Please design the sliding liner for a footrest carrier on a garden rocker. The carrier is a square steel tube, 102 mm long, 34.925 mm outside and 28.925 mm inside, with corner radii of 5 and 2 mm. One liner goes in each end. The carrier moves by hand along a painted square tube, 25.4 mm bare and up to 25.56 mm painted, with 2.5 mm corner radii.

In the carrier's back wall, a 6.5 mm hole centred 14 mm from each end is there to hold the liner. No tools or loose fasteners, please.

The footrest puts a tilting moment of 140 N·m on the carrier, which the two liners share as a couple. Rain and grit get in. We use 20,000 a year.

Acetal slides on paint without grease and takes up little water, so its fit holds in the rain. It is injection moulded.

The sleeve reaches 18 mm into the carrier. A 2 mm flange, as large as the carrier, stops it from being pushed through. A ramped nub 3.5 mm wide snaps into the 6.5 mm hole, with its square side towards the flange, so it can't work out.

Outside and bore both have half a degree of draft, in the same direction, which keeps the wall at an even 1.4 mm. The bore is narrowest at the inner end, 25.76 mm: 0.36 mm of play on bare tube and 0.2 on painted.

Tilting therefore first meets the two inner ends, 66 mm apart: 140,000 / 66 = 2,120 N each. Over a 25 × 18 mm face that is about 4.7 MPa, but the edge sees more, so wear there must be tested.

The model, in CadQuery:

```python
"""Slider sleeve. The flange lies below z = 0, the sleeve above; a ramped nub snaps into the slider's back."""

import math

import cadquery as cq

LEG_W = 25.4
LEG_CORNER = 2.5
SLIDER_W, SLIDER_WALL, SLIDER_CORNER = 34.925, 3, 5  # the carrier, whose face bears the footrest's moment
LINER_L, LINER_FLANGE, LINER_PLAY = 18, 2, 0.36  # the coat on the tube leaves 0.2 of it
NUB_AT = 14
NUB_L = 4.4
NUB_W = 3.5
NUB_H = 0.8
DRAFT = 1


def rounded_square(width, radius):
    return cq.Sketch().rect(width, width).vertices().fillet(radius)


outer, inner = SLIDER_W - 2 * SLIDER_WALL - 0.05, LEG_W + LINER_PLAY

flange = (
    cq.Workplane("XY")
    .placeSketch(rounded_square(SLIDER_W, SLIDER_CORNER))
    .extrude(-LINER_FLANGE)
)
sleeve = (
    cq.Workplane("XY")
    .placeSketch(rounded_square(outer, SLIDER_CORNER - SLIDER_WALL))
    .extrude(LINER_L, taper=DRAFT / 2)
)

# the bore is widest at the flange and narrows to inner at the sleeve's end
bore_l = LINER_L + LINER_FLANGE
flare = bore_l * math.tan(math.radians(DRAFT / 2))
bore = (
    cq.Workplane("XY", origin=(0, 0, -LINER_FLANGE))
    .placeSketch(rounded_square(inner + 2 * flare, LEG_CORNER - 1 + flare))
    .extrude(bore_l, taper=DRAFT / 2)
)

nub = (
    cq.Workplane("XZ")
    .polyline([
        (outer / 2 - 0.5, NUB_AT - NUB_L / 2),
        (outer / 2 + NUB_H, NUB_AT - NUB_L / 2),
        (outer / 2 + NUB_H, NUB_AT - NUB_L / 4),
        (outer / 2 - 0.5, NUB_AT + NUB_L / 2),
    ])
    .close()
    .extrude(NUB_W / 2, both=True)
)

result = flange.union(sleeve).cut(bore).union(nub)
```
